The backbone of a two-armed bench robot stands on a foot plate and carries two shoulders, the controller and the neck. Datum: the centre of its lower end.

- Height 315, between aluminium plates. The foot closes the lower end; the top plate stops 23 short of the back and leaves a slot 17 wide open there.
- An aluminium tube 90 in diameter joins each side. Its axis crosses the side 40 from the centre, at mid-depth and height 228, and leaves at 49.4° to the side's normal, up and forward.
- The controller tray bears 70 in front: M5 screws at x = ±22, heights 58 and 202.
- The rear cover bears 70 behind: M4 screws at x = ±18, heights 120 and 270.
- Cables leave through 25 mm grommet holes for a 6 mm wall: one on the +x side at height 85, and one inside each tube at height 225, 2 behind mid-depth.
- M8 screws at x = ±70 in the foot need a driver from above.
- Moments: 360 N m forward, 200 N m sideways.
- Needed: 60 a year.

I choose a closed box because it is stiff both ways, gives flat faces for tray and cover, and lets the cables run inside. It is 80 × 140 mm with 6 mm walls in weldable 6061-T6, sawn to 315 mm, then drilled and tapped in a jig.

The depth suits the slanted tubes. Each leaves an oval on the side about 112 mm from front to back, which fits on the flat between the 6 mm corners. The 80 mm width leaves 30 mm from wall to bolt centre for the driver.

Stress is low: 360 000 / 91 600 = 4 MPa forward and 200 000 / 65 500 = 3 MPa sideways, before the holes. Stiffness is what the section is for.

The 6 mm wall also holds the M5 and M4 threads directly, so no nuts are needed inside a box that is closed below and, but for the 17 mm slot at the back, above.

The model, in CadQuery:

```python
"""Frame column, in the robot's frame: its lower end is centred on (0, 78, 115), z is up and -y forward. J1 is an arm's first joint."""

import math
import cadquery as cq

SHOULDER = (194, -37, 481)  # centre of J1's ring
RISE, SWEEP = math.radians(35.6), math.radians(36.8)  # J1 points up and forward
BASE_TOP = 105
GROMMET_HOLE = 25
PLATE_T = 10
COLUMN_W, COLUMN_D, COLUMN_WALL, COLUMN_R = 80, 140, 6, 6
COLUMN_Y, COLUMN_Z0, COLUMN_Z1 = 78, BASE_TOP + PLATE_T, 430
CABLE_Z = 200
TRAY_SCREWS = [(sx * 22, z) for sx in (-1, 1) for z in (173, 317)]  # x, z
REAR_SCREWS = [(sx * 18, z) for sx in (-1, 1) for z in (235, 385)]  # x, z
TRAY_SCREW_D, REAR_SCREW_D = 5, 4

TRAY_Y = COLUMN_Y - COLUMN_D / 2  # the tray's back lies on the column's front
REAR_Y = COLUMN_Y + COLUMN_D / 2
CUT_DEPTH = 2 * COLUMN_WALL  # through one wall only

# J1's axis meets the column's side here
STUB_RUN = SHOULDER[0] - COLUMN_W / 2
STUB_FOOT_Y = SHOULDER[1] + STUB_RUN * math.tan(SWEEP)
STUB_FOOT_Z = SHOULDER[2] - STUB_RUN * math.tan(RISE) / math.cos(SWEEP)


def column_ways():
    """The mouths of the holes for the arms' cables."""
    return [(1, COLUMN_Y, CABLE_Z), *((side, STUB_FOOT_Y + 2, STUB_FOOT_Z - 3) for side in (1, -1))]


height = COLUMN_Z1 - COLUMN_Z0
column = (
    cq.Workplane("XY", origin=(0, COLUMN_Y, COLUMN_Z0))
    .rect(COLUMN_W, COLUMN_D)
    .extrude(height)
    .edges("|Z")
    .fillet(COLUMN_R)
)
inside = (
    cq.Workplane("XY", origin=(0, COLUMN_Y, COLUMN_Z0 - 1))
    .rect(COLUMN_W - 2 * COLUMN_WALL, COLUMN_D - 2 * COLUMN_WALL)
    .extrude(height + 2)
)
column = column.cut(inside)

tray_holes = (
    cq.Workplane("XZ", origin=(0, TRAY_Y, 0))
    .pushPoints(TRAY_SCREWS)
    .circle(TRAY_SCREW_D / 2)
    .extrude(-CUT_DEPTH)
)
rear_holes = (
    cq.Workplane("XZ", origin=(0, REAR_Y, 0))
    .pushPoints(REAR_SCREWS)
    .circle(REAR_SCREW_D / 2)
    .extrude(CUT_DEPTH)
)
column = column.cut(tray_holes).cut(rear_holes)

for side, y, z in column_ways():
    way = (
        cq.Workplane("YZ", origin=(side * COLUMN_W / 2, y, z))
        .circle(GROMMET_HOLE / 2)
        .extrude(-side * CUT_DEPTH)
    )
    column = column.cut(way)

result = column
```
